Closes the back of a servo motor. Datum: shaft axis at the stator joint; z rearward, y up, x right seen from the shaft end; mm. "×4" repeats every 90°.
- Stator: bore 180 H7, 3 deep; 5 mm pin (89, 38); 191 cross, arms 130
- M8x160 tie bolts (85.5, 53) ×4, 1.6 washers; threads start 80 ahead
- Winding head: Ø172 to z 19
- Bearing Ø62: z 62–78
- Brake Ø110: z 16–60, its 61.96 spigot on to z 62; M6 on Ø90 at 45° ×4; clamps the bearing only
- Resolver flange Ø52.4: z 83–97; three M3 on Ø62, from 30°
- Cover: z 106.5, 154 across; O-ring in the cover's groove, 3 inside the edge, passing inside the screws; M4 (71, −33) ×4
- Sockets, 28 square, M3 at 22.6 pitch: (30, 96, 22), (−15, 77.5, 92)
- Header screws M3: r 61.5 at 22.5°, ±7.5 across; r 60 at 67.5°, 157.5°, 202.5°
- Earth M4 (0, 68, 52); grommet Ø8 (−18, 57)
- 41 Nm, 740 N; IP64; 6,000 yearly

Bearing, brake and resolver must share one axis, so one casting carries all three seats. Solid bolt bosses beside 5 mm walls suit a gravity die and A356. The inside opens toward the stator and the neck toward the cover, so cores draw from both ends; eight ribs 6 mm high stiffen the wall between.

A 179.95 mm spigot, 2.5 long, centres the part in the stator. The bearing bore is 62.02 mm. Its hub face is cut at z 60.25, a quarter millimetre short of the brake, so the brake presses on the bearing ring alone.

The resolver's hub ends at 96.8, 0.2 short of the flange's back, so a clamp bites on the flange.

Four outside pockets take the tie bolt heads. Their seats, spot-faced at 59.8, leave 160 − 61.4 − 80 = 18.6 mm of thread engaged. Sockets stand on milled pads, with a 16 mm hole for the leads.

CAD program (build123d, mm):

```python
"""Rear housing. Here Z points forward, toward the shaft end, and the stator joint lies at Z = -117: the brief's z is -117 - Z. X and Y are the brief's."""

from functools import cache
from math import copysign, cos, radians, sin, tan
from build123d import *

Z_STACK_BACK = -117
Z_BOLT_SEAT = -178
Z_BODY_BACK = -189
Z_COVER_SEAM = -223.5
FLANGE = 192
SPOT_DEPTH = 1.2
BODY_HALF, ARM_HALF, ARM_R, NOTCH_R = 95.5, 65, 6, 8
TIE_BOLT_AT = (85.5, 53)
TIE_HOLE_D = 9
POCKET_CORNER, POCKET_R, BACK_EDGE_R = (76, 42), 8, 2.5
TIE_BOSS_R, PIN_BOSS_R = 8, 5.5
TIE_SEAT_D, Z_TIE_SEAT = 16, Z_BOLT_SEAT + SPOT_DEPTH  # spot-faced and left bare, so that the bolts earth the casting that they screw into
SPIGOT_D, SPIGOT_H, SPIGOT_PLAY = 180, 2.5, 0.05  # H7 on g6
SPIGOT_PAD_W, SPIGOT_PAD_H = 18, 3
DOWEL_AT = (89, 38)
DOWEL_DEPTH = 11
DOWEL_SEAT_D = 4.98
STOCK = 1.3
DRAFT, DRAFT_IN, DRAFT_SHORT = 0.75, 1.5, 3  # the sides lean so much
WALL, CAST_R, CAST_CORNER_R = 5, 2, 4
RIB_W, RIB_H, RIBS = 4, 6, 8
LEAD_IN = 0.5
Z_REAR_RIM = Z_STACK_BACK + SPIGOT_H + STOCK
SEAT_PLAY = 0.02  # the bearing seat is bored to the middle of H7
REAR_BEARING = (30, 62, 16)
REAR_SEAT_D = REAR_BEARING[1] + SEAT_PLAY
Z_REAR_BEARING = -179
Z_REAR_BEARING_BACK = Z_REAR_BEARING - REAR_BEARING[2]
REAR_HUB_D, REAR_LIP_D, Z_REAR_HUB_END = 72, 48, -213.8
Z_REAR_FLOOR = Z_BODY_BACK + WALL
BRAKE_D = 110
Z_BRAKE_BACK = -177
Z_BRAKE_BOSSES = Z_BRAKE_BACK - 0.25
BRAKE_CIRCLE_D = 90
BRAKE_HOLE_D = 6.6
BRAKE_BOSS_D = 14
RESOLVER_D = 52.4
Z_RESOLVER = -200
CLAMP_CIRCLE_D = 62
CLAMP_SCREWS = 3
CLAMP_TURN = 30
BORE_D = 115
NECK_CORNER, NECK_KINK, NECK_R, NECK_KINK_R = (77, 36), 52, 6, 4
COVER_SCREW_AT, COVER_BOSS_D, RELIEF_D, RELIEF_DEPTH = (71, -33), 10, 16, 7.5
NECK_CORE_AT, NECK_CORE_D, Z_NECK_CORE = (68.5, -31.5), 11, -206
SEAL_INSET = 3
POWER_SEAT, SIGNAL_SEAT = (30, 96, -139), (-15, 77.5, -209)
POWER_PAD_W, POWER_PAD_END, SIGNAL_PAD_W, Z_SIGNAL_PAD_END = 40, -160, 30, -192
FOOT_PITCH = 22.6
WIRE_HOLE_D = 16
WIRE_HOLE_DEPTH = 17
M3_THREAD_DEPTH, M3_DRILL_DEPTH, M4_THREAD_DEPTH, M4_DRILL_DEPTH = 7.5, 9, 11, 13
EARTH_AT = (0, 68)
Z_EARTH = -169
EARTH_BOSS_D = 10
GROMMET_AT = (-18, 57)
GROMMET_HOLE_D = 8
STATOR_PLUG, BRAKE_PLUG, SENSOR_PLUG, RESOLVER_PLUG = (4, 7.5, 18, 22.5, 1), (2, 5, 12, 67.5, 1), (2, 3.5, 12, 157.5, 1), (6, 2.5, 12, 202.5, -1)
HEADER_R = 57
HEADER_HOLE_D = 3.4
UP = (Align.CENTER, Align.CENTER, Align.MIN)


def polar(r, angle):
    return r * cos(radians(angle)), r * sin(radians(angle))


def turned(point, angle):
    x, y = point
    c, s = polar(1, angle)
    return x * c - y * s, x * s + y * c


def four(*points):
    """These points in each of the four arms."""
    return [turned(p, 90 * k) for k in range(4) for p in points]


def level(z):
    return Plane.XY.offset(z)


def slope(depth, draft):
    return depth * tan(radians(draft))


TIE_BOLTS = four(TIE_BOLT_AT)
BRAKE_SCREWS = four(polar(BRAKE_CIRCLE_D / 2, 45))
COVER_SCREWS = four(COVER_SCREW_AT)
CLAMP_HOLES = [polar(CLAMP_CIRCLE_D / 2, CLAMP_TURN + 360 * k / CLAMP_SCREWS) for k in range(CLAMP_SCREWS)]
FOOT_SCREWS = four((FOOT_PITCH / 2, FOOT_PITCH / 2))
PLUGS = (STATOR_PLUG, BRAKE_PLUG, SENSOR_PLUG, RESOLVER_PLUG)


def rounded(corners):
    """A face through corners (x, y, radius)."""
    with BuildSketch(mode=Mode.PRIVATE) as face:
        Polygon(*[c[:2] for c in corners], align=None)
        for x, y, r in corners:
            if r:
                fillet(face.vertices().sort_by_distance((x, y, 0))[0], r)
    return face.sketch


def fourfold(*corners):
    return [(*turned(c[:2], 90 * k), c[2]) for k in range(4) for c in corners]


def spun(corners):
    """A solid of revolution about Z through corners (r, z) or (r, z, radius)."""
    return Solid.revolve(Plane.XZ * rounded([(*c, 0)[:3] for c in corners]).face(), 360, Axis.Z)


def drafted(sketch, z_wide, z_narrow, angle):
    """The sketch at z_wide, drawn to z_narrow with its sides leaning in."""
    way = Vector(0, 0, z_narrow - z_wide)
    with BuildPart(mode=Mode.PRIVATE) as prism:
        extrude(sketch.moved(Pos(0, 0, z_wide)), amount=way.length, dir=way.normalized())
        draft(prism.faces().filter_by(lambda f: abs(f.normal_at().Z) < 0.5), Plane((0, 0, z_wide), z_dir=way), angle)
    return prism.part


def peg(d, z_wide, z_narrow, draft=DRAFT_SHORT, tip_r=0):
    """A boss or core pin on Z."""
    return spun([(0, z_wide), (d / 2, z_wide), (d / 2 - slope(abs(z_narrow - z_wide), draft), z_narrow, tip_r), (0, z_narrow)])


def tapped(d, pitch, thread_depth, drill_depth):
    """The room of a blind tapped hole that goes down from z = 0."""
    r = (d - pitch) / 2
    return spun([(0, 0), (d / 2, 0), (d / 2, -thread_depth), (r, -thread_depth), (r, -drill_depth), (0, -drill_depth - r / tan(radians(59)))])


def reamed(d, depth):
    """The room of a blind dowel hole with its lead-in, down from z = 0."""
    r = round(d) / 2 - 0.1
    return spun([(0, 0), (d / 2 + 0.4, 0), (d / 2, -0.4), (d / 2, -depth), (r, -depth), (r, -depth - 1), (0, -depth - 1 - r / tan(radians(59)))])


def from_back(points, z):
    """Places whose -Z goes forward into a face at z."""
    return [Pos(x, y, z) * Rot(180, 0, 0) for x, y in points]


def from_front(points, z):
    return [Pos(x, y, z) for x, y in points]


def on_seat(seat):
    """A connector's frame: Z up from the seat, X along the shaft."""
    return Location(Plane(seat, x_dir=(0, 0, 1), z_dir=(0, 1, 0)))


def on_floor(plug):
    """A header's frame: the origin under the middle of its plug, X outward, Z away from the floor."""
    *_, depth, angle, way = plug
    return Location(Plane((*polar(HEADER_R + depth / 4, angle), Z_REAR_FLOOR if way > 0 else Z_BODY_BACK), x_dir=(*polar(1, angle), 0), z_dir=(0, 0, way)))


def header_screws(plug):
    """In the header's frame: a wide one has two."""
    return [(0, -plug[1]), (0, plug[1])] if plug is STATOR_PLUG else [(0, 0)]


def header_screw_places():
    return [on_floor(plug) * place for plug in PLUGS for place in from_back(header_screws(plug), -WALL)]


def beside_spigot(z_joint, way):
    """What is turned off a casting's rim; the spigot points that way along Z."""
    r, end, past = (SPIGOT_D - SPIGOT_PLAY) / 2, z_joint + way * SPIGOT_H, z_joint + way * (SPIGOT_H + 2 * STOCK)
    return spun([(BORE_D / 2, past), (BORE_D / 2, end), (r - LEAD_IN, end), (r, end - way * LEAD_IN), (r, z_joint, 0.4), (FLANGE, z_joint), (FLANGE, past)])


def cross_corners(grow=0):
    half, arm = BODY_HALF + grow, ARM_HALF + grow
    return fourfold((half, arm, ARM_R + grow), (arm, arm, NOTCH_R - grow), (arm, half, ARM_R + grow))


def room_outline(grow=0):
    """The inside of the casting at the stack: an even wall, with a pad for the spigot and bosses for the tie bolt and the stack pin in each arm."""
    half, arm = BODY_HALF - WALL + grow, ARM_HALF - WALL + grow
    pin, bolt = DOWEL_AT[0] - PIN_BOSS_R + grow, TIE_BOLT_AT[0] - TIE_BOSS_R + grow
    crest, root = SPIGOT_PAD_W / 2, SPIGOT_PAD_W / 2 + SPIGOT_PAD_H
    pad = [(half, -root, 3), (half - SPIGOT_PAD_H, -crest, 3), (half - SPIGOT_PAD_H, crest, 3), (half, root, 3)]
    return rounded(fourfold((half, -arm, 5), *pad, (half, DOWEL_AT[1] - PIN_BOSS_R + grow, 3), (pin, DOWEL_AT[1] - 3 + grow, 3), (pin, TIE_BOLT_AT[1] - 10 + grow, 3),
                            (bolt, TIE_BOLT_AT[1] - 6 + grow, 6), (bolt, arm, 3), (arm, arm, NOTCH_R + WALL - grow)))


def neck_outline():
    x, y = NECK_CORNER
    return rounded(fourfold((x, y, NECK_R), (NECK_KINK, NECK_KINK, NECK_KINK_R), (y, x, NECK_R)))


@cache
def seal_line(inset=0):
    """The face within the cover seal's middle line, which passes inside the screws, or within a line beside it."""
    detour = RELIEF_D / 2 + 2
    with BuildSketch(mode=Mode.PRIVATE) as line:
        add(neck_outline())
        offset(amount=-SEAL_INSET)
        with Locations(*COVER_SCREWS):
            Circle(detour, mode=Mode.SUBTRACT)
        fillet([v for v in line.vertices() if any(abs((Vector(v) - Vector(p)).length - detour) < 0.01 for p in COVER_SCREWS)], 4)
        if inset:
            offset(amount=-inset)
    return line.sketch


def neck_room_outline(wall):
    """The inside of the neck or the cover at their seam."""
    with BuildSketch(mode=Mode.PRIVATE) as inside:
        add(seal_line())
        offset(amount=SEAL_INSET - wall - CAST_CORNER_R)
        offset(amount=CAST_CORNER_R)
    return inside.sketch


def ribs(r_from, r_to, z_floor, z_top, turn=0):
    """Radial ribs with round crests, blended into their floor."""
    up, half = copysign(1, z_top - z_floor), RIB_W / 2
    root, foot = half + slope(abs(z_top - z_floor), DRAFT_SHORT), z_floor - up * 0.05
    side = [(root + CAST_R + 1, foot - up, 0), (root + CAST_R + 1, foot, 0), (root, foot, CAST_R), (half, z_top, 1)]
    with BuildPart(mode=Mode.PRIVATE) as rib:
        with BuildSketch(Plane.YZ.offset(r_from)):
            add(rounded(side + [(-y, z, r) for y, z, r in side[::-1]]))
        extrude(amount=r_to - r_from, dir=(1, 0, 0))
    return [Rot(0, 0, turn + 360 * k / RIBS) * rib.part for k in range(RIBS)]


def boss(d, z_floor, z_top):
    """A boss on Z of that size at its top, blended into its floor."""
    up = copysign(1, z_top - z_floor)
    root, foot = d / 2 + slope(abs(z_top - z_floor), DRAFT_SHORT), z_floor - up * 0.1
    return spun([(0, foot - up), (root + CAST_R + 1, foot - up), (root + CAST_R + 1, foot), (root, foot, CAST_R), (d / 2, z_top), (0, z_top)])


def edges_at(part, z):
    return part.edges().filter_by(lambda e: abs(e.bounding_box().min.Z - z) < 1e-3 and abs(e.bounding_box().max.Z - z) < 1e-3)


def pad(seat, width, z_wide, z_narrow, under):
    """A connector's seat with its stock, raised on a wall that the die draws along."""
    x, y, _ = seat
    top = y + STOCK + slope(z_wide - z_narrow, DRAFT) / 2
    return drafted(rounded([(x - width / 2, y - under, 0), (x + width / 2, y - under, 0), (x + width / 2, top, 0), (x - width / 2, top, 0)]), z_wide, z_narrow, DRAFT)


def screw_ribs(seat):
    """Where the wall under a socket is thickened for its screws."""
    return [(seat[0] + side * FOOT_PITCH / 2, seat[1] - 6.5) for side in (-1, 1)]


@cache
def rear_casting():
    """The rear housing as it leaves the die, which parts at the joint to the stack."""
    joint, seam = Z_REAR_RIM, Z_COVER_SEAM - STOCK
    bore, seat, lip = REAR_BEARING[1] / 2 - STOCK, RESOLVER_D / 2 - STOCK, REAR_LIP_D / 2
    px, py = POCKET_CORNER
    pinwheel = fourfold((BODY_HALF, py, 4), (px, py, POCKET_R), (px, ARM_HALF, 4), (ARM_HALF, ARM_HALF, 5), (ARM_HALF, BODY_HALF, ARM_R))
    with BuildSketch(mode=Mode.PRIVATE) as hub:  # with a stiff lobe out to each of the brake's screws
        Circle(REAR_HUB_D / 2 + 0.5)
        for angle in (45, 135):
            SlotCenterToCenter(BRAKE_CIRCLE_D, BRAKE_BOSS_D + 1, rotation=angle)
        fillet(hub.vertices().filter_by(lambda v: abs(Vector(v).length - REAR_HUB_D / 2 - 0.5) < 0.01 and min(abs(v.X), abs(v.Y)) > 1), CAST_CORNER_R)
    with BuildPart(mode=Mode.PRIVATE) as room:  # for the winding head and the brake
        add(drafted(room_outline(), joint, Z_REAR_FLOOR, DRAFT_IN))
        add(drafted(hub.sketch, Z_REAR_FLOOR, Z_BRAKE_BOSSES + STOCK, DRAFT_SHORT), mode=Mode.SUBTRACT)
        fillet(edges_at(room.part, Z_REAR_FLOOR), CAST_R)
        add(ribs(REAR_HUB_D / 2 - 2, BODY_HALF - WALL / 2, Z_REAR_FLOOR, Z_REAR_FLOOR + RIB_H), mode=Mode.SUBTRACT)
        with PolarLocations(0, 4):  # the walls behind the bolt pockets
            add(drafted(rounded([(px - WALL, py - WALL, POCKET_R + WALL), (FLANGE, py - WALL, 0), (FLANGE, FLANGE, 0), (px - WALL, FLANGE, 0)]),
                        Z_REAR_FLOOR - 1, Z_BOLT_SEAT + WALL, DRAFT_SHORT), mode=Mode.SUBTRACT)
        with Locations(*screw_ribs(POWER_SEAT)):
            add(peg(12.5, Z_REAR_FLOOR - 1, joint + 1, DRAFT_IN), mode=Mode.SUBTRACT)
        with Locations(*four(NECK_CORE_AT)):  # cores out the neck's bosses
            add(peg(NECK_CORE_D, Z_REAR_FLOOR + 1, Z_NECK_CORE, tip_r=2))
        with Locations(EARTH_AT):
            add(boss(EARTH_BOSS_D, Z_REAR_FLOOR, Z_EARTH + STOCK), mode=Mode.SUBTRACT)
    with BuildPart(mode=Mode.PRIVATE) as neck_room:  # for the resolver
        add(drafted(neck_room_outline(WALL), seam, Z_BODY_BACK, DRAFT_IN))
        add(peg(REAR_HUB_D + 1.5, Z_BODY_BACK, Z_REAR_HUB_END - STOCK, DRAFT_IN), mode=Mode.SUBTRACT)
        fillet(edges_at(neck_room.part, Z_BODY_BACK), CAST_R)
        with Locations(*screw_ribs(SIGNAL_SEAT)):
            add(peg(10.5, Z_BODY_BACK + 1, seam - 1, DRAFT_IN), mode=Mode.SUBTRACT)
    with BuildPart(mode=Mode.PRIVATE) as to_bolts:
        add(drafted(rounded(cross_corners(-0.02)), joint, Z_BOLT_SEAT, DRAFT))
        fillet(edges_at(to_bolts.part, Z_BOLT_SEAT), BACK_EDGE_R)
    with BuildSketch(mode=Mode.PRIVATE) as neck:
        add(neck_outline())
        offset(amount=slope(Z_BODY_BACK - Z_COVER_SEAM, DRAFT))
    with BuildPart() as casting:
        add(drafted(rounded(pinwheel), joint, Z_BODY_BACK, DRAFT))
        fillet(edges_at(casting.part, Z_BODY_BACK), BACK_EDGE_R)
        add(to_bolts.part)
        add(drafted(neck.sketch, Z_BODY_BACK, seam, DRAFT))
        add(pad(POWER_SEAT, POWER_PAD_W, joint, POWER_PAD_END, 4))
        add(pad(SIGNAL_SEAT, SIGNAL_PAD_W, Z_BODY_BACK, seam, 3))
        add([room.part, neck_room.part], mode=Mode.SUBTRACT)
        add(spun([(0, Z_BRAKE_BACK + 2), (bore, Z_BRAKE_BACK + 2), (bore - 0.7, Z_REAR_BEARING_BACK + STOCK, CAST_R), (lip + 0.3, Z_REAR_BEARING_BACK + STOCK),  # bearing and resolver seats
                  (lip, Z_RESOLVER - STOCK), (seat - 0.5, Z_RESOLVER - STOCK), (seat, Z_REAR_HUB_END - 2), (0, Z_REAR_HUB_END - 2)]), mode=Mode.SUBTRACT)
        with Locations(*COVER_SCREWS):
            add(spun([(COVER_BOSS_D / 2 - 1, seam - 0.1), (RELIEF_D / 2, seam - 0.1), (RELIEF_D / 2 - 0.4, Z_COVER_SEAM + RELIEF_DEPTH, 0.8),
                      (COVER_BOSS_D / 2, Z_COVER_SEAM + RELIEF_DEPTH, 0.8), (COVER_BOSS_D / 2 - 0.3, Z_COVER_SEAM + 1.5)]), mode=Mode.SUBTRACT)
    return casting.part


bore, seat = REAR_SEAT_D / 2, RESOLVER_D / 2
with BuildPart() as housing:
    add(rear_casting())
    add(beside_spigot(Z_STACK_BACK, 1), mode=Mode.SUBTRACT)
    split(bisect_by=level(Z_COVER_SEAM), keep=Keep.TOP)
    add(spun([(0, Z_BRAKE_BACK + 2), (BRAKE_D / 2 + 2, Z_BRAKE_BACK + 2), (BRAKE_D / 2 + 2, Z_BRAKE_BOSSES), (bore + LEAD_IN, Z_BRAKE_BOSSES),  # brake face, bearing seat
              (bore, Z_BRAKE_BOSSES - LEAD_IN), (bore, Z_REAR_BEARING_BACK, 0.4), (0, Z_REAR_BEARING_BACK)]), mode=Mode.SUBTRACT)
    add(spun([(0, Z_RESOLVER), (seat, Z_RESOLVER, 0.4), (seat, Z_REAR_HUB_END + LEAD_IN), (seat + LEAD_IN, Z_REAR_HUB_END),  # resolver seat
              (REAR_HUB_D / 2 + 2, Z_REAR_HUB_END), (REAR_HUB_D / 2 + 2, Z_REAR_HUB_END - 2), (0, Z_REAR_HUB_END - 2)]), mode=Mode.SUBTRACT)
    with Locations(*from_front(TIE_BOLTS, Z_STACK_BACK)):
        Hole(TIE_HOLE_D / 2, Z_STACK_BACK - Z_BOLT_SEAT + 1)
    with Locations(*from_back(TIE_BOLTS, Z_TIE_SEAT)):
        Cylinder(TIE_SEAT_D / 2, 2, align=UP, mode=Mode.SUBTRACT)
    with Locations(*header_screw_places()):
        Hole(HEADER_HOLE_D / 2, WALL + 1)
    with Locations(*from_front([DOWEL_AT], Z_STACK_BACK)):
        add(reamed(DOWEL_SEAT_D, DOWEL_DEPTH), mode=Mode.SUBTRACT)
    with Locations(*from_back(BRAKE_SCREWS, Z_BODY_BACK)):
        Hole(BRAKE_HOLE_D / 2, Z_BRAKE_BACK - Z_BODY_BACK + 1)
    with Locations(*from_back([GROMMET_AT], Z_BODY_BACK)):
        Hole(GROMMET_HOLE_D / 2, WALL + 1)
    with Locations(*from_back(COVER_SCREWS, Z_COVER_SEAM)):
        add(tapped(4, 0.7, M4_THREAD_DEPTH, M4_DRILL_DEPTH), mode=Mode.SUBTRACT)
    with Locations(*from_back(CLAMP_HOLES, Z_REAR_HUB_END)):
        add(tapped(3, 0.5, M3_THREAD_DEPTH, M3_DRILL_DEPTH), mode=Mode.SUBTRACT)
    with Locations(*from_front([EARTH_AT], Z_EARTH)):
        Cylinder(EARTH_BOSS_D, 2, align=UP, mode=Mode.SUBTRACT)
        add(tapped(4, 0.7, M4_THREAD_DEPTH, M4_DRILL_DEPTH), mode=Mode.SUBTRACT)
    for place, length, width in ((POWER_SEAT, 50, POWER_PAD_W), (SIGNAL_SEAT, 2 * (Z_SIGNAL_PAD_END - SIGNAL_SEAT[2]), SIGNAL_PAD_W)):
        with Locations(on_seat(place)):
            Box(length, width + 2, 3, align=UP, mode=Mode.SUBTRACT)
            CounterSinkHole(WIRE_HOLE_D / 2, WIRE_HOLE_D / 2 + LEAD_IN, WIRE_HOLE_DEPTH, 90)
            with Locations(*FOOT_SCREWS):
                add(tapped(3, 0.5, M3_THREAD_DEPTH, M3_DRILL_DEPTH), mode=Mode.SUBTRACT)

result = housing.part
```
